When the furnace door opens, a metal tongue must leave a safety switch and cut off heaters and fan. This part holds the tongue on the door.

The door is a steel disc, 960 mm across. Datum is its axis and front face. The tongue points rearward past the door's rim, at radius 496, up and to the left at 45°. Its foot, 14 radially by 38 along the rim, lies level with the datum face and takes two M5 screws, 26 apart along the rim. They pull against a loose threaded plate in front, 26 radially by 52.

The switch is fixed to the casing. Once the door hangs, the fitter must be able to shift the tongue by 5 in every direction and then clamp it. The door's face gets to about 56 °C. Fifteen a year.

The tongue sits beyond the rim, so the door needs a small tab there. A flat piece of 4 mm S235, laser-cut and welded to the door's front face over a packing piece of the same sheet, puts the tongue's foot at the right level without a bend.

It measures 52 radially and 54 along the rim. Of the 52, 21 lap the door, 18 of them on the packing piece, and 31 stand out past it. The 54 backs the whole 52 length of the threaded plate.

Adjustment comes from the two holes. At 15 diameter they give an M5 screw (15 − 5)/2 = 5 of shift every way, which slots would give in one direction only. The threaded plate still covers the holes at full shift. They are 26 apart, like the screws, and 11 of metal between them carries the middle of the tongue's foot. Toward the outer edges 6.5 or more is left. The corners have a 3 mm radius, since the tab stands out where hands pass.

Laid straight on the tab, the tongue couldn't be clamped firmly. Its foot is 2 thick and, at 14, narrower than the 15 holes, so the screws would bend it into them. At only 2 N·m an M5 pulls with about 2000 N. Half of that, 3.8 from the hole's edge, puts 3800 N·mm on (14 − 5.3) × 2²/6 = 5.8 mm³: 655 N/mm², three times the yield of the foot's stainless steel.

So a stiff plate lies between foot and tab, and shifts with the foot. It is asked of the threaded plate's designer: S235, 22 radially by 52 and 4 thick, with two 5.5 holes 26 apart. That brings the stress down to 3800 / ((22 − 5.5) × 4²/6) = 86 N/mm². Even at 5 N·m it is 216, under the plate's yield of 235. The screws, asked for with it, are M5 × 16, since foot, stiff plate, tab and threaded plate make 14.

To keep the foot level with the datum face, the tab sits 4 forward of the door, on the packing piece. This is 18 radially by 54 and 4 thick, and flush with the tab's inner edge and sides, where the two are welded together and to the door. It ends 3 short of the rim.

The stiff plate is narrower than the threaded one for the sake of its shift. Fully inward, its edge comes to radius 496 − 5 − 11 = 480, just the door's rim. At 26 it would run 2 further, into a gap no higher than its own thickness, and could jam. At full shift the 22 leave up to 1.5 of each hole open, but the plate still bridges the holes along the rim.

The model, in FreeCAD:

```python
"""Switch striker.

The origin lies behind the middle of the tab, on the door's front face at radius 485.
x points away from the door's axis, z forward from the door.
"""

import FreeCAD as App
import Part
from FreeCAD import Vector

SIDES = (-1, 1)
TONGUE_PITCH = 26
TONGUE_HOLE = 15
STRIKER = (52, 54, 4)
STRIKER_INSET = 11
PACKING = (18, 54, 4)  # as thick as the stiff plate between the tongue's foot and the tab


def flat(w, h, t, r):
    """A plate centred on the origin, with corner radius r, from z = 0 to t."""
    blank = Part.makeBox(w, h, t, Vector(-w / 2, -h / 2, 0))
    corners = [e for e in blank.Edges if abs(e.CenterOfMass.z - t / 2) < 1e-6]
    return blank.makeFillet(r, corners)


striker = flat(*STRIKER, 3)

# Through holes for the tongue's screws
holes = [
    Part.makeCylinder(TONGUE_HOLE / 2, STRIKER[2] + 2, Vector(STRIKER_INSET, s * TONGUE_PITCH / 2, -1))
    for s in SIDES
]
striker = striker.cut(holes)

# The packing piece holds the tab off the door, flush with its inner edge
striker.translate(Vector(0, 0, PACKING[2]))
packing = flat(*PACKING, 3)
packing.translate(Vector((PACKING[0] - STRIKER[0]) / 2, 0, 0))
striker = striker.fuse(packing)

result = striker
Part.show(result)
```
